This plate is the lower half of the body of an oil filter wrench. It carries three posts on which gripping jaws turn, and the filter's end lies against its underside.

Heights are from its upper face, positions from the central axis.

- Three posts at 27 mm radius, 120° apart. Each has an 11.85 mm shoulder on the upper face and a hexagonal spigot, 8.9 mm across flats and 3.5 mm long, soft and hollow at its lower end.
- Posts must neither turn nor pull out. Each takes 2.6 kN outward and about 1.9 kN upward.
- A central pinion runs in the plate on a 20.3 mm journal that ends 3.5 mm down.
- Jaw hubs of 16.8 mm radius turn on the upper face, pressing down with 1.9 kN.
- Each jaw is a 14 mm wide strip that bends down past the plate: inside radius 9.5 mm, bend axis 24.5 mm from the post and 9.3 mm down. It must swing 110° either way from straight out.
- Nothing may stand out below.
- 50,000 a year; oily use.

The jaws settle the outline. Lobes of 17 mm radius support the hubs, and hollow flanks between them let the bends swing in. With R34 flanks a bend touches the plate's upper edge at 110.5°; R45 would stop it at 108°, short of the 110° asked.

The plate is 3.5 mm C45, so the journal ends flush with the underside. It is pierced, blanked, hardened, tumbled and blackened. The blanked edge's roll-over, about 0.45 mm, lies underneath.

The post holes are hexagons 9 mm across flats, which key the spigots with 0.1 mm of play. A 90° countersink opens each to 11 mm below. The spigot's soft rim is staked out into it, which holds the post against the upward pull and leaves nothing proud.

The centre hole is 20.5 mm, for 0.2 mm of running play. At least 11 mm of steel remains between it and each countersink.

The model, in FreeCAD:

```python
"""Bottom plate; z = 0 is its underside, and the upper face lies at z = 3.5."""

from math import cos, pi, radians, sin, sqrt
import FreeCAD as App
import Part
from FreeCAD import Vector

PIVOT = 27
PLATE_T = 3.5
LOBE_R = 17
EDGE_R = 0.45
LOWER_FLANK_R = 34  # deep enough to let the jaws' wide bends swing in
BEARING_D = 20.5
SPIGOT_AF = 9
STAKE = 1
CORNER = 0.5  # in the hexagonal holes


def polar(radius, angle):
    return Vector(radius * cos(radians(angle)), radius * sin(radians(angle)), 0)


def plate_outline(flank_r):
    """Three lobes round the pivots, joined by hollow flanks."""
    far = PIVOT * cos(pi / 3) + sqrt((LOBE_R + flank_r) ** 2 - (PIVOT * sin(pi / 3)) ** 2)

    def joint(lobe_angle, flank_angle):
        pivot = polar(PIVOT, lobe_angle)
        return pivot + (polar(far, flank_angle) - pivot) * (LOBE_R / (LOBE_R + flank_r))

    edges = []
    for a in (0, 120, 240):
        start, end = joint(a, a - 60), joint(a, a + 60)
        edges.append(Part.Arc(start, polar(PIVOT + LOBE_R, a), end).toShape())
        edges.append(Part.Arc(end, polar(far - flank_r, a + 60), joint(a + 120, a + 60)).toShape())
    return Part.Wire(edges)


plate = Part.Face(plate_outline(LOWER_FLANK_R)).extrude(Vector(0, 0, PLATE_T))
plate = plate.makeFillet(EDGE_R, [e for e in plate.Edges if e.BoundBox.ZMax < EDGE_R])

plate = plate.cut(Part.makeCylinder(BEARING_D / 2, PLATE_T))

sink_r = SPIGOT_AF / 2 + STAKE
sink = Part.makeCone(sink_r, 0, sink_r)

# for the posts' spigots
hexagon = Part.makePolygon([polar(SPIGOT_AF / 2 / cos(pi / 6), a) for a in range(0, 361, 60)])
spigot = Part.Face(hexagon).extrude(Vector(0, 0, PLATE_T))
spigot = spigot.makeFillet(CORNER, [e for e in spigot.Edges if e.BoundBox.ZLength > PLATE_T / 2])

for a in (0, 120, 240):
    pivot = polar(PIVOT, a)
    plate = plate.cut(sink.translated(pivot))
    plate = plate.cut(spigot.translated(pivot))

result = plate
Part.show(result)
```
